Wanted: a pivot housing for both ends of both lift links of a wheelchair, 1,200 a year. One design for all four places is welcome.

Datum: pivot axis, and the face next to the frame.
- Link tube: 76 × 21 mm inside, 2 mm wall, starting 55.3 mm from the pivot.
- Pivot pin: 15 mm, with a 26 × 3 mm collar at the frame side, which starts 1 mm outside the datum face and reaches 2 mm past it; flanged bushes 15 × 17 mm, 9 mm long with their flange of 23 × 1 mm.
- A fixed crank pin of 16 mm passes in at 25 mm radius, and swings 24.75° either way from square to the link.
- A levelling rod on that pin, 18 mm wide with eyes 22 mm across, runs inside the link, 11 to 19 mm from the datum face.
- If the actuator is unpinned, the link must be caught just past its travel.
- A flat cover closes the outside, 21 mm from the datum face.
- Load: 6.7 kN along the link.

Bore, crank slots and the joint to the tube must agree closely, so I mill them in one set-up from a 6061-T6 block, which is turned over for the collar's recess.

The floor is 10 mm thick and runs on as a tongue into the tube, which leaves 1 mm to the rod at 11 mm. The tongue is 75.3 mm wide and 65 mm long. Two 8 mm dowels carry the load and four M6 screws clamp; in the tongue the dowels bear at 6700 / (2 × 8 × 10) = 42 MPa. Their holes are reamed together with the tube's.

The pivot's boss, 25 mm across and 19.2 mm high, holds one bush at each end, so the link can't rock.

The crank pin passes through a curved slot 17 mm wide, which ends about 2.5° beyond the travel and so catches the link. There are two such slots, one on each side of the pivot. The piece then serves left, right, front and rear, and 1,200 a year come from the same programs and fixtures.

The model, in OpenSCAD:

```openscad
// Link end. About its pivot, the tongue toward -x, z outward. The crank pin swings in one of two curved slots, whose ends catch the link when an actuator is unpinned; the piece serves all four corners.

$fn = 192;
eps = 0.01;

PRESS = 0.03;
DOWEL = 8;
DOWEL_TIGHT = DOWEL - PRESS;

LIFT_LOW = -14;
LIFT_HIGH = 35.5;
LINK_H = 80;
LINK_WALL = 2;
LINK_GAP = 55;
END_T = 21;
END_FLOOR = 10;
END_BOSS_T = 19.2;
END_RIM = 3;
END_BOSS_D = 25;
TONGUE_L = 65;
END_LAND = 26;
TONGUE_W = LINK_H - 2 * LINK_WALL - 0.7;
TONGUE_BOLTS = [for (x = [72, 106], y = [-22, 22]) [x, y]];
TONGUE_DOWELS = [[89, -22], [89, 22]];
END_COVER_BOLTS = [[31, -16], [31, 16], [-44, 0]];
CRANK_R = 25;
CRANK_BODY = 16;
CRANK_SLOT = CRANK_BODY + 1;
PIN_D = 15;
PIN_COLLAR = 26;
PIN_COLLAR_T = 3;

CRANK_SWING = (LIFT_HIGH - LIFT_LOW) / 2 + 1.5;
POCKET_R = 6;

function polar(radius, angle, about = [0, 0]) =
    about + radius * [cos(angle), sin(angle)];

// Points along an arc, without its last one.
function arc(radius, from, to, about = [0, 0], steps = 96) =
    [for (k = [0 : steps - 1]) polar(radius, from + (to - from) * k / steps, about)];

module discs(centres, diameter) {
    for (c = centres) translate(c) circle(d = diameter);
}

// A round-ended slot between two centres.
module slot(start, end, width) {
    hull() discs([start, end], width);
}

// A round-ended slot along an arc about the pivot.
module arc_slot(radius, from, to, width) {
    polygon(concat(
        arc(radius + width / 2, from, to),
        arc(width / 2, to, to + 180, polar(radius, to)),
        arc(radius - width / 2, to, from),
        arc(width / 2, from + 180, from + 360, polar(radius, from))
    ));
}

// The room that a drill leaves, downward from a spot on a face.
// point: the drill's share of the diameter, less than 1 under a thread.
module bore(diameter, depth, point = 0.8) {
    tip = 0.3 * point * diameter;
    translate([0, 0, -depth]) cylinder(d = diameter, h = depth + eps);
    translate([0, 0, -depth - tip])
        cylinder(r1 = 0, r2 = point * diameter / 2, h = tip + eps);
}

module link_nose(half, back) {
    hull() {
        circle(r = half);
        translate([-back, -half]) square([back, 2 * half]);
    }
}

module pocket() {
    difference() {
        offset(r = POCKET_R) offset(delta = -POCKET_R)
            difference() {
                link_nose(LINK_H / 2 - END_RIM, LINK_GAP + 1 + POCKET_R);
                translate([END_LAND, -LINK_H / 2]) square(LINK_H);
            }
        circle(d = END_BOSS_D);
        discs([END_COVER_BOLTS[2]], 9);
    }
}

module tongue() {
    difference() {
        translate([-LINK_GAP - TONGUE_L, -TONGUE_W / 2])
            square([TONGUE_L + 1, TONGUE_W]);
        // the cutter's run-out, which clears the tube's end
        discs([for (s = [-1, 1]) [-LINK_GAP - 3.5, s * TONGUE_W / 2]], 6.99);
    }
}

module openings() {
    for (way = [90, -90])
        arc_slot(CRANK_R, way - CRANK_SWING, way + CRANK_SWING, CRANK_SLOT);
    circle(d = PIN_D + 2);
    discs([for (p = TONGUE_BOLTS) [-p[0], p[1]]], 6);
    discs([for (p = TONGUE_DOWELS) [-p[0], p[1]]], DOWEL_TIGHT);
    slot([-78, 0], [-102, 0], 22);
}

difference() {
    union() {
        difference() {
            linear_extrude(END_T) link_nose(LINK_H / 2, LINK_GAP);
            translate([0, 0, END_FLOOR])
                linear_extrude(END_T - END_FLOOR + eps) pocket();
        }
        linear_extrude(END_FLOOR) tongue();
    }
    translate([0, 0, END_BOSS_T])
        cylinder(d = END_BOSS_D + 1, h = END_T - END_BOSS_T + eps);
    translate([0, 0, -eps])
        cylinder(d = PIN_COLLAR + 1, h = PIN_COLLAR_T + eps);
    translate([0, 0, -eps])
        linear_extrude(END_T + 2 * eps) openings();
    for (p = END_COVER_BOLTS)
        translate([p[0], p[1], END_T]) bore(3, 10);
}
```
